Under a robot's deck hang three 18650 cells, 18.5 mm across and 65 to 70 mm long, open side down: pupils pull them out by hand, but a fall mustn't. From the centre of the tray's back, which lies on the deck, M3 screws pass at (±20, 0), their heads 6 mm across and 0.8 mm high on the cells' side, and like heads stand down from the deck at (25.03, 24.13), (23.76, -24.13), (-27.04, 19.05) and (-27.04, -8.89). The cells lie along y, 20 mm apart and 11.5 mm deep; contacts on 3 mm rivets need 4.6 mm beyond a 69 mm cell, and two 1.3 mm leads start from tags at (-20, -35.7) and (20, 35.7) and leave towards +x, protected. Motors leave 68 mm of width, the deck is 78 mm deep, and 3,000 are needed a year.

Hanging open side down rules out a plain tray, and 3,000 a year pay for a mould, so this is moulded in ABS with catches: four per cell, 17.2 mm apart. Each wall springs 0.65 mm aside as a cell passes. ABS bends that far; the holding force, some 15 N by estimate, is to be tested. Windows through the floor let steel form each catch, and their sides lean 3.5 degrees so that the mould's halves shut cleanly.

The tray is 62 x 77 x 19 mm, with side walls of 1.4 mm, end walls of 1.8 mm and a 2 mm floor, drafted 0.6 degrees. The side walls stop at 13.5 mm so fingers reach the cells. Dividers and 6 mm saddles locate them.

Grooves 1.6 mm wide in the back take the leads out at the side, and a bar across each presses the lead 0.2 mm against the deck. Pockets 1.1 mm deep clear the deck's screw heads and sink the tray's own. Windows at the bays' ends let the tags' tails into the floor.

CAD program (CadQuery, mm):

```python
"""Battery holder."""

from math import cos, radians, sin, sqrt, tan

import cadquery as cq

M3_CLEAR = 3.4
HOLDER_W, HOLDER_L, HOLDER_H, HOLDER_BACK_R, HOLDER_CORNER, HOLDER_EDGE = 62, 77, 19, 2, 5.5, 0.8
CELL_D, CELL_L, CELL_PITCH, CELL_DROP = 18.5, 69, 20, 11.5  # protected 18650 cells; a bay takes any from 65 to 70.5 long, flat top or button
HOLDER_FLOOR, HOLDER_SIDE, HOLDER_END, HOLDER_DRAFT = 2, 1.4, 1.8, 0.6
DIVIDER_T, DIVIDER_L, SADDLE_H, SADDLE_PITCH = 1.3, 62, 6, 36
CATCH_GAP, CATCH_W, CATCH_LAND, CATCH_END, CATCH_LEAD = 17.2, 6, 0.5, -17, 20  # four catches close under each cell
CATCH_Y = {-1: 10, 0: 24.5, 1: 10}  # by bay, fore and aft of the middle
SHUT_OFF = 3.5  # degrees of lean on a catch's window, where the mould's halves shut on each other
END_WINDOW_W, END_WINDOW_L, NOTCH_W, NOTCH_X = 5, 2.4, 2.4, (-12, -8, 12)
ROOT_R, HEAD_POCKET_D, HEAD_POCKET_DEPTH = 0.5, 6.8, 1.1
RING_D = 9
RING_DEPTH = 0.4
END_SLOT_W = 1.6
END_SLOT_H = 8
EYELET_D = 3
GROOVE_W, GROOVE_DEPTH, GROOVE_ANGLE, GROOVE_EXIT_Y, LEAD_BEND_R = 1.6, 1.3, 60, 31, 4
GRIP_X, GRIP_L, GRIP_SQUEEZE = 28, 2, 0.2  # a bar across each groove presses the lead against the deck
STRIP_T = 0.4
UNO_X = 39
UNO_W = 53.34
UNO_HOLES = [(13.97, 2.54), (15.24, 50.8), (66.04, 7.62), (66.04, 35.56)]
WIRE_D = 1.3
SIDE_WALL_H = HOLDER_H - HOLDER_CORNER
WALL_Y = HOLDER_L / 2 - HOLDER_END + (CELL_DROP - HOLDER_FLOOR) * tan(radians(HOLDER_DRAFT))  # an end wall's inner face, at the contacts
WINDOW_IN_Y = WALL_Y - END_WINDOW_L
LEAD_Y = WALL_Y - STRIP_T - WIRE_D / 2  # where a lead lies on its tag


def polar(r, angle, about=(0, 0)):
    return about[0] + r * cos(radians(angle)), about[1] + r * sin(radians(angle))


def row(ways, pitch):
    return [(k - (ways - 1) / 2) * pitch for k in range(ways)]


def on_uno(x, y):
    """From the corner of a board above the deck to the tray's middle: the deck's screw heads lie under that board's holes."""
    return UNO_X - x, UNO_W / 2 - y


SHORT_PLACES = [on_uno(*p) for p in UNO_HOLES]
HOLDER_PLACES = [(-CELL_PITCH, 0), (CELL_PITCH, 0)]
GROOVE_FROM = (-CELL_PITCH, -LEAD_Y)
GROOVE_KNEE = (GROOVE_FROM[0] + (GROOVE_EXIT_Y + LEAD_Y) / tan(radians(GROOVE_ANGLE)), GROOVE_EXIT_Y)
LEAD_STARTS = [(GROOVE_FROM, GROOVE_ANGLE), ((CELL_PITCH, LEAD_Y), 0)]  # black and red: over its tag, and the way it sets off
CATCH_Z = -CELL_DROP - sqrt(CELL_D**2 - CATCH_GAP**2) / 2  # where a catch's tip meets the cell
CATCHES = [(bay, side, y) for bay, reach in CATCH_Y.items() for side in (-1, 1) for y in (-reach, reach)]


def groove_outline():
    """Both leads lie in the holder's back and leave it sideways, inside the deck's outline, where no fall lands on them"""
    out = HOLDER_W / 2 + 1
    r, left, right = GROOVE_W / 2, GROOVE_ANGLE + 90, GROOVE_ANGLE - 90
    bend = LEAD_BEND_R * tan(radians(GROOVE_ANGLE / 2))  # from the knee to either end of its arc
    centre = (GROOVE_KNEE[0] + bend, GROOVE_EXIT_Y - LEAD_BEND_R)
    middle = 90 + GROOVE_ANGLE / 2
    return (
        cq.Workplane("XY")
        .moveTo(*polar(r, left, GROOVE_FROM))
        .lineTo(*polar(LEAD_BEND_R + r, left, centre))
        .threePointArc(polar(LEAD_BEND_R + r, middle, centre), polar(LEAD_BEND_R + r, 90, centre))
        .lineTo(out, GROOVE_EXIT_Y + r)
        .lineTo(out, GROOVE_EXIT_Y - r)
        .lineTo(*polar(LEAD_BEND_R - r, 90, centre))
        .threePointArc(polar(LEAD_BEND_R - r, middle, centre), polar(LEAD_BEND_R - r, left, centre))
        .lineTo(*polar(r, right, GROOVE_FROM))
        .threePointArc(polar(r, GROOVE_ANGLE + 180, GROOVE_FROM), polar(r, left, GROOVE_FROM))
        .close()
        .pushPoints([((CELL_PITCH + out) / 2, LEAD_Y)])
        .rect(out - CELL_PITCH, GROOVE_W)
    )


def floor_openings():
    """A window under each contact, the notches between the rear ones, and a slot for each lead to bend in."""
    depth = HOLDER_FLOOR + ROOT_R
    openings = (
        cq.Workplane("XY")
        .pushPoints([(x, end * (WINDOW_IN_Y + END_WINDOW_L / 2 - 0.15)) for x in row(3, CELL_PITCH) for end in (-1, 1)])
        .rect(END_WINDOW_W, END_WINDOW_L)
        .pushPoints([(x, WINDOW_IN_Y + END_WINDOW_L / 2 - 0.15) for x in NOTCH_X])
        .rect(NOTCH_W, END_WINDOW_L)
        .extrude(-depth)
    )
    for start, angle in LEAD_STARTS:
        openings = openings.union(
            cq.Workplane("XY")
            .pushPoints([polar(LEAD_BEND_R / 2 + 0.5, angle, start)])
            .slot2D(LEAD_BEND_R - 1 + GROOVE_W, GROOVE_W, angle)
            .extrude(-depth)
        )
    return openings


def wall_face(bay, side):
    """How far the side wall or divider beside a cell lies from its axis, at the wall's edge."""
    lean = tan(radians(HOLDER_DRAFT))
    if bay == side:
        return HOLDER_W / 2 - HOLDER_SIDE - CELL_PITCH - HOLDER_FLOOR * lean
    return (CELL_PITCH - DIVIDER_T) / 2 + (SIDE_WALL_H - HOLDER_FLOOR) * lean


def catch(bay, side, y):
    """A barb on a wall's edge: the wall springs aside by 0.65 as the cell passes, and holds it with some 15 N"""
    face, tip, foot = wall_face(bay, side), CATCH_GAP / 2, CATCH_Z - CATCH_LAND
    back = face + HOLDER_SIDE if bay == side else CELL_PITCH - face
    nose = tip + (foot - CATCH_END) * tan(radians(CATCH_LEAD))
    outline = [(face, -SIDE_WALL_H), (tip, CATCH_Z), (tip, foot), (nose, CATCH_END), (nose + 0.6, CATCH_END), (back, -SIDE_WALL_H)]
    return (
        cq.Workplane("XZ", origin=(0, y + CATCH_W / 2, 0))
        .polyline([(bay * CELL_PITCH + side * u, z) for u, z in outline])
        .close()
        .extrude(CATCH_W)
        .val()
    )


def catch_window(bay, side, y):
    """The wedge of steel that forms a catch through the floor"""
    face = wall_face(bay, side)
    sections = []
    for z, back in (CATCH_Z, SHUT_OFF), (-SIDE_WALL_H, 0), (0, HOLDER_DRAFT):  # its back lies on steel below the wall's edge, on the wall above it
        flare = (z - CATCH_Z) * tan(radians(SHUT_OFF))
        near, far = CATCH_GAP / 2 - 1 - flare, face + (z + SIDE_WALL_H) * tan(radians(back))
        middle = (bay * CELL_PITCH + side * (near + far) / 2, y, z)
        sections.append(cq.Workplane("XY", origin=middle).rect(far - near, CATCH_W + 0.4 + 2 * flare).val())
    return cq.Solid.makeLoft(sections, True).clean()


def drafted_block(width, length, top, depth, draft):
    """A block of the given size at its top that narrows downwards by the draft, or widens if that is negative"""
    change = 2 * depth * tan(radians(draft))
    return (
        cq.Workplane("XY", origin=(0, 0, top))
        .rect(width, length)
        .workplane(offset=-depth)
        .rect(width - change, length - change)
        .loft()
    )


lean, half = SIDE_WALL_H * tan(radians(HOLDER_DRAFT)), HOLDER_W / 2
holder = (
    cq.Workplane("XZ", origin=(0, HOLDER_L / 2, 0))
    .moveTo(-half, -SIDE_WALL_H)
    .lineTo(lean - half, 0)
    .lineTo(half - lean, 0)
    .lineTo(half, -SIDE_WALL_H)
    .radiusArc((half - HOLDER_CORNER, -HOLDER_H), HOLDER_CORNER + 0.2)
    .lineTo(HOLDER_CORNER - half, -HOLDER_H)
    .radiusArc((-half, -SIDE_WALL_H), HOLDER_CORNER + 0.2)
    .close()
    .extrude(HOLDER_L)
)
holder = holder.edges("|Y").edges(">Z").fillet(HOLDER_BACK_R)
holder = holder.faces("|Y").edges().fillet(HOLDER_EDGE)

bays = drafted_block(
    HOLDER_W - 2 * HOLDER_SIDE - 2 * lean, HOLDER_L - 2 * HOLDER_END, -HOLDER_FLOOR, HOLDER_H, -HOLDER_DRAFT
)
holder = holder.cut(bays.faces(">Z").edges().fillet(ROOT_R))
# the side walls are low, for the fingers
holder = holder.cut(
    drafted_block(
        HOLDER_W + 2,
        HOLDER_L - 2 * HOLDER_END + 2 * (SIDE_WALL_H - HOLDER_FLOOR) * tan(radians(HOLDER_DRAFT)),
        -SIDE_WALL_H,
        HOLDER_H,
        -HOLDER_DRAFT,
    )
)

# dividers and saddles
divider = drafted_block(DIVIDER_T, DIVIDER_L, -HOLDER_FLOOR, SIDE_WALL_H - HOLDER_FLOOR, HOLDER_DRAFT).val()
saddle = drafted_block(CELL_PITCH * 0.7, DIVIDER_T, -HOLDER_FLOOR, SADDLE_H, HOLDER_DRAFT).val()
dividers = cq.Workplane("XY").rarray(CELL_PITCH, 1, 2, 1).eachpoint(lambda loc: divider.moved(loc))
saddles = cq.Workplane("XY").rarray(CELL_PITCH, SADDLE_PITCH, 2, 2).eachpoint(lambda loc: saddle.moved(loc))
holder = holder.union(dividers).union(saddles)
floor = holder.faces("|Z").filter(lambda f: abs(f.Center().z + HOLDER_FLOOR) < 0.01).val()
holder = holder.newObject([edge for root in floor.innerWires() for edge in root.Edges()]).fillet(ROOT_R).mirror("XZ")

cells = (
    cq.Workplane("XZ", origin=(0, CELL_L / 2, 0))
    .pushPoints([(x, -CELL_DROP) for x in row(3, CELL_PITCH)])
    .circle(CELL_D / 2)
    .extrude(CELL_L)
)
holder = holder.cut(cells)

holder = holder.cut(cq.Workplane("XY").newObject([catch_window(*at) for at in CATCHES]))
holder = holder.union(cq.Workplane("XY").newObject([catch(*at) for at in CATCHES]))

for end in (">Y", "<Y"):
    holder = (
        holder.faces(end)
        .workplane(origin=(0, 0, -CELL_DROP))
        .pushPoints([(x, 0) for x in row(3, CELL_PITCH)])
        .cboreHole(EYELET_D + 0.1, RING_D, RING_DEPTH, HOLDER_END + 1)
    )

slots = (
    cq.Workplane("XZ", origin=(0, HOLDER_L, 0))
    .pushPoints([(x, -CELL_DROP) for x in row(2, CELL_PITCH)])
    .slot2D(END_SLOT_H, END_SLOT_W, 90)
    .extrude(2 * HOLDER_L)
)
holder = holder.cut(slots.cut(cq.Workplane("XY").box(HOLDER_W, CELL_L, 2 * HOLDER_H)))

grip = (
    cq.Workplane("XY")
    .box(GRIP_L, HOLDER_L, GROOVE_DEPTH, centered=(True, True, False))
    .translate((GRIP_X, 0, GRIP_SQUEEZE - WIRE_D - GROOVE_DEPTH))
)
holder = holder.cut(groove_outline().extrude(-GROOVE_DEPTH).cut(grip))
holder = holder.cut(floor_openings())

for places, face, way in (HOLDER_PLACES, -HOLDER_FLOOR, 1), (SHORT_PLACES, 0, -1):  # its own screws' heads lie under the floor, the deck's in its back
    holder = holder.cut(
        cq.Workplane("XY", origin=(0, 0, face))
        .pushPoints(places)
        .circle(HEAD_POCKET_D / 2)
        .extrude(way * HEAD_POCKET_DEPTH, taper=2)
    )
holder = holder.cut(cq.Workplane("XY").pushPoints(HOLDER_PLACES).circle(M3_CLEAR / 2).extrude(-HOLDER_FLOOR))

result = holder
```
